Fingers must not get at a solder feeder's knurled roller from below. Design the piece that closes that side.

Datum: the roller's axis, on the flat aluminium face of the feeder; x to the right, z up. The roller is 20 mm in diameter, and its knurled rim lies 6 to 11 mm off the face.

Free area on the face: x -47 to 11.5, z -34 to -16.25. To the right is a sensor's tray. Above, the motor's screws sit in counterbores that must stay open. Behind the face the wall is at least 6 mm thick.

The only load is a knock from a hand. The feeder turns with the robot's tool, beside flux and solder splashes. Make it for 200 machines a year.

A plain block does this job: 48 mm long, 14.5 mm high and 14 mm deep. It reaches 3 mm farther out than the knurled rim, so a finger from below meets the block first. Its top lies 6.5 mm under the roller and just below the motor screws' counterbores, so the motor can come off with the guard in place.

It is milled from aluminium and anodised. A bent sheet would be lighter, but would need a foot for its screws and would have thin edges at hand height.

Two M3 x 16 screws hold it. Their heads are sunk 3 mm, flush with the front, and 5 mm of thread goes into the feeder's wall. The four corners have a 2 mm radius.

The model, in CadQuery:

```python
"""Feeder guard.

The roller's axis lies at x = 10, z = -26; the feeder's face is y = -30, and the guard stands out from it toward -y.
"""

import cadquery as cq

CLEARANCE = {3: 3.4, 4: 4.5, 5: 5.5, 6: 6.6, 8: 9}
COUNTERBORE = {3: 6.5, 4: 8, 5: 9.5, 8: 15}

FEEDER_Y = (-30, 20)
GUARD_SCREWS = [(-23, -52.5), (14, -47)]

guard = (
    cq.Workplane("XZ", origin=(0, FEEDER_Y[0], 0))
    .moveTo((-28 + 20) / 2, (-57 - 42.5) / 2)
    .rect(20 + 28, 57 - 42.5)
    .extrude(14)
    .edges("|Y")
    .fillet(2)
    .copyWorkplane(cq.Workplane("XZ", origin=(0, FEEDER_Y[0] - 14, 0)))
    .pushPoints(GUARD_SCREWS)
    .cboreHole(CLEARANCE[3], COUNTERBORE[3], 3)
)

result = guard
```
